A round pressure housing on an underwater vehicle lies in two saddles. At each saddle something must hold it down from above.

Datum: the housing's axis.
- Housing: 106 mm outside diameter, wrapped in a rubber strip 3 mm thick and 16 mm wide, to be squeezed by 0.5 to 0.7 mm.
- Seats: flat faces 5 mm below the axis on both sides, each with an M5 screw at 70 mm from the centre plane.
- Room over the housing: out to a radius of 57.5 mm, 20 mm along the axis.
- Room over each seat: 5 mm high, including the button head of 2.75 mm, and 32 mm along the axis, out to 83 mm from the centre.
- Load: half of a 2.5 kg housing, about 12 N, in any attitude.
- Sea water, with the housing taken out now and then for service.
- 100 a year.

The room decides this part. Between the squeezed rubber, at 55.4 mm radius, and the limit of 57.5 there are 2.1 mm. A band of 1.5 mm ends at 56.9 and leaves 0.6. Over the seats, 1.5 mm plus the 2.75 mm screw head makes 4.25 of the 5 mm allowed. A moulded plastic clamp this thin would creep under the steady squeeze, so it is 316 sheet, which also stands sea water.

It is cut by laser as a flat strip, its arch rolled and its two feet folded, with no tooling of its own. The inside radius of 55.4 squeezes the 3 mm strip by 0.6. The width is 16 mm, the same as the rubber. Short legs run down from the half circle to feet 5 mm below the axis, bent at 2 mm inside radius. Each foot has a 5.5 mm hole at 70 mm and ends 9 mm beyond it. The 12 N load is trivial for a section of 24 mm².

The part in FreeCAD (millimetres):

```python
"""Upper strap."""

import math

import FreeCAD as App
import Part
from FreeCAD import Vector

CLEAR = {2: 2.4, 2.5: 2.9, 3: 3.4, 4: 4.5, 5: 5.5, 6: 6.6}  # ISO 273 medium
SHEET = 12
DECK_Z = 168
DECK_TOP = DECK_Z + SHEET
HULL_Z = 185
HULL_BORE = 100
TUBE_WALL = 3
LINER_T, LINER_SQUEEZE = 3, 0.6
STRAP_W = 16
STRAP_T = 1.5
STRAP_BEND = 2
STRAP_DROP = HULL_Z - DECK_TOP
UPPER_BOLT = 70
BOLT_EDGE = 9


def seat_radius(bore):
    return bore / 2 + TUBE_WALL + LINER_T - LINER_SQUEEZE


def point(x, z):
    """A point of the profile, on the strap's front side."""
    return Vector(x, -STRAP_W / 2, z)


def line(a, b):
    return Part.LineSegment(point(*a), point(*b)).toShape()


def arc(a, b, c):
    return Part.Arc(point(*a), point(*b), point(*c)).toShape()


def leg(side):
    """Edges of one leg, from the band's inside round the foot to its outside; side is 1 or -1."""
    # both bends share one centre
    x, z = r + STRAP_T + STRAP_BEND, STRAP_T + STRAP_BEND - STRAP_DROP
    faces = []
    for radius in (STRAP_BEND + STRAP_T, STRAP_BEND):
        d = radius * math.sqrt(0.5)
        faces.append([
            line((side * (x - radius), 0), (side * (x - radius), z)),
            arc((side * (x - radius), z), (side * (x - d), z - d), (side * x, z - radius)),
            line((side * x, z - radius), (side * end, z - radius)),
        ])
    inside, outside = faces
    tip = line((side * end, -STRAP_DROP), (side * end, STRAP_T - STRAP_DROP))
    return inside + [tip] + outside[::-1]


bore, bolt = HULL_BORE, UPPER_BOLT
r, end = seat_radius(bore), bolt + BOLT_EDGE

inner, outer = [arc((-radius, 0), (0, radius), (radius, 0)) for radius in (r, r + STRAP_T)]
profile = Part.Face(Part.Wire([inner] + leg(1) + [outer] + leg(-1)[::-1]))
band = profile.extrude(Vector(0, STRAP_W, 0))
for x in (-bolt, bolt):
    band = band.cut(Part.makeCylinder(CLEAR[5] / 2, STRAP_T, Vector(x, 0, -STRAP_DROP)))

result = band
Part.show(result)
```
